A hospital cart needs weight low in its frame so that a push doesn't tip it. Design one layer of a stack; five layers must weigh at least 30 kg, and one person must be able to lift a layer in. Measured from the centre of the arm's post, two M8 clamping bolts pass at 120 mm left and right. The post's foot is 120 mm square and must pass through the stack. A transformer stands on top of some stacks, held by four M5 screws on 124 × 70 mm, centred 107 mm behind the post. Frame uprights leave 310 mm between them; brake parts limit the length to 133 mm ahead of the post and 199 mm behind it. Indoors, wiped with disinfectant. 880 a year.

Weight in little room calls for steel, and a flat layer needs only laser cutting, drilling, tapping and paint. I use S235, 12 mm thick. The outline is 300 × 280 mm, which leaves 5 mm to the uprights on each side.

A 124 mm square opening clears the post's foot by 2 mm all round. What remains is about 68,400 mm² × 12 mm × 7.85 g/cm³ = 6.4 kg: easy to lift, and 32 kg for five.

Two 9 mm holes take the clamping bolts. The four M5 threads for the transformer are in every plate, so any plate can lie on top and there is only one drawing. The outer corners have a 10 mm radius, which is kinder to hands and paint.

The part in CadQuery (millimetres):

```python
"""Ballast. The origin is on the plate's underside, 25 behind the centre of the arm's post; the cart's front is toward -y."""

import cadquery as cq

CLEARANCE = {2: 2.4, 3: 3.4, 4: 4.5, 5: 5.5, 6: 6.6, 8: 9, 12: 13}
ARM_AT = (0, -25)
POST_FOOT = 120
BALLAST, BALLAST_Y, BALLAST_THICK, BALLAST_BOLT_X, BALLAST_R = 300, (-120, 160), 12, 120, 10
TRANSFORMER_Y = 82
TRANSFORMER_BOLTS = (124, 70)

BALLAST_BOLTS = [(s * BALLAST_BOLT_X, ARM_AT[1]) for s in (-1, 1)]

plate = (
    cq.Workplane("XY")
    .moveTo(0, sum(BALLAST_Y) / 2)
    .rect(BALLAST, BALLAST_Y[1] - BALLAST_Y[0])
    .extrude(BALLAST_THICK)
    .edges("|Z")
    .fillet(BALLAST_R)
)

post_opening = (
    cq.Workplane("XY")
    .moveTo(*ARM_AT)
    .rect(POST_FOOT + 4, POST_FOOT + 4)
    .extrude(BALLAST_THICK)
    .edges("|Z")
    .fillet(8)
)

bolt_holes = (
    cq.Workplane("XY")
    .pushPoints(BALLAST_BOLTS)
    .circle(CLEARANCE[8] / 2)
    .extrude(BALLAST_THICK)
)

# M5, tapped through
transformer_holes = (
    cq.Workplane("XY", origin=(0, TRANSFORMER_Y, 0))
    .rarray(*TRANSFORMER_BOLTS, 2, 2)
    .circle(5 / 2)
    .extrude(BALLAST_THICK)
)

result = plate.cut(post_opening).cut(bolt_holes).cut(transformer_holes)
```
